A roller that steadies a sliding shield needs a straight track across a robot, fixed to the front of a column 76 mm wide. Measured from the column's middle, the roller's axis runs from 104 left to 26 right, 8 in front of the column's face; the roller is 10 across and occupies heights 83 to 87 above the deck, with a screw head 3 high beneath it. The column offers two M3 threads 25 either side of its middle at height 73.5, a flat strip 3 thick will close the track's front, a motor passes below at up to 60.5, the roller's carrier passes above from 91 and the sliding bar that holds it from 90, and the roller pushes forwards or backwards with 25 N at most; 30 a year are needed.

The roller's path is much wider than the column, so the track hangs out 71 mm to the left and must be stiff as a beam. The part is 149 long, 20 high and 13.1 deep, milled from 6061-T6.

Its upper half is cut back to leave a rear wall 2.9 thick. With the strip in front, the groove is 10.2 wide, which gives the roller 0.2 of play. It is 10 deep, so the screw head clears the floor by 1 mm. The open front makes the cut a plain step, and the wall's flank and the strip's seat are finished in one set-up.

The solid lower half carries the load. With 25 N near the left end, pulling away from the column, it bends about 0.03 mm beyond the nearer screw: 25 × 79³ / (3 × 69,000 × 1,873).

Two 3.4 mm holes pass through to the column's threads. An M3 thread near the left end holds the strip where the column can't.

The model, in FreeCAD:

```python
"""Channel. With its strip, it holds the shield still in y while the plate slides under it. Origin under the groove's middle, 5 left of the column's middle and 69 above the deck."""

import FreeCAD as App
import Part
from FreeCAD import Vector

FRONT = Vector(0, -1, 0)
PITCH = {2.5: 0.45, 3: 0.5, 4: 0.7, 5: 0.8, 6: 1}
CLEAR = {2.5: 2.9, 3: 3.4, 4: 4.5, 5: 5.5}
MID_X = 5
CHANNEL_X, CHANNEL_Z, GROOVE_W, GROOVE_DEPTH, CHANNEL_BACK = (-104, 45), (69, 89), 10.2, 10, 8
CHANNEL_SCREWS = [(MID_X + x, 73.5) for x in (-25, 25)]
STRIP_SCREW = (-96, CHANNEL_SCREWS[0][1])


def block(x0, x1, y0, y1, z0, z1):
    return Part.makeBox(x1 - x0, y1 - y0, z1 - z0, Vector(x0, y0, z0))


def drill(point, way, d, depth):
    """A plain hole into the face that looks along way."""
    return Part.makeCylinder(d / 2, depth, point, way * -1)


def clear(point, way, size, depth):
    """A clearance hole for a screw size."""
    return drill(point, way, CLEAR[size], depth)


def pilot(point, way, d, depth):
    """A drilled hole with its 118 degree point."""
    tip = Part.makeCone(d / 2, 0, 0.3 * d, point - way * depth, way * -1)
    return drill(point, way, d, depth).fuse(tip)


def tap(point, way, size, depth):
    """A blind metric coarse thread, drilled two pitches deeper."""
    return drill(point, way, size, depth).fuse(pilot(point, way, size - PITCH[size], depth + 2 * PITCH[size]))


height, front = CHANNEL_Z[1] - CHANNEL_Z[0], -GROOVE_W / 2
part = block(*CHANNEL_X, front, CHANNEL_BACK, 0, height)
part = part.cut(block(*CHANNEL_X, front, -front, height - GROOVE_DEPTH, height))
for x, z in CHANNEL_SCREWS:
    part = part.cut(clear(Vector(x, front, z - CHANNEL_Z[0]), FRONT, 3, CHANNEL_BACK - front))
part = part.cut(tap(Vector(STRIP_SCREW[0], front, STRIP_SCREW[1] - CHANNEL_Z[0]), FRONT, 3, 6))

result = part.removeSplitter()
Part.show(result)
```
